Please design the wiping cloth for one of a window robot's two round pads. It goes over a carrier ring 143 mm across, whose lower outer edge is rounded to 3 mm and whose flat underside starts at radius 51. The underside has short ridges, 0.6 mm high, and turns the cloth with up to 1.65 N m. The ring's underside should sit 4 mm over the glass. An elastic hem is sewn to the cloth's upper edge, 7.5 mm above the glass.

The second pad turns on an axis 150 mm away and must not rub against this one. The robot holds on by suction drawn through the cloth, about 32 N on each pad. It wipes dry or damp glass, and the user washes it. 100,000 a year, plus spares.

Suction comes through the cloth, so it has to be an open knit, and it has to pick up dirt dry or damp. Microfibre does both. At 4 mm it sets the ring at the asked height.

A flat disc would wrinkle where it turns up round the ring. I stretch the knit over a hot form instead, which sets the fibres, as they would spring back from a cold one, and gives it a flat face, a 7 mm round edge and a short upright side, and trim it at the seam, 7.5 mm up.

The pocket is 140 mm across inside for a ring of 143 mm. The ring therefore presses 1.5 mm into the pile all round, and its ridges can bite and turn the cloth. Outside it is 148 mm across, which leaves 2 mm to the other pad as long as the pile gives way and the knit doesn't stretch instead; that is to be tested. The face covers the middle too, so it filters the air on its way in.

The model, in CadQuery:

```python
"""Cloth."""

import cadquery as cq

PAD_R = 74
CLOTH_T = 4
CLOTH_EDGE = 7
HEM_Z = 7.5


def cloth_form(inset):
    """The wiping face and its side, up to the seam."""
    return (
        cq.Workplane("XY")
        .workplane(offset=inset)
        .circle(PAD_R - inset)
        .extrude(HEM_Z - inset)
        .faces("<Z")
        .edges()
        .fillet(CLOTH_EDGE - inset)
    )


result = cloth_form(0).cut(cloth_form(CLOTH_T))
```
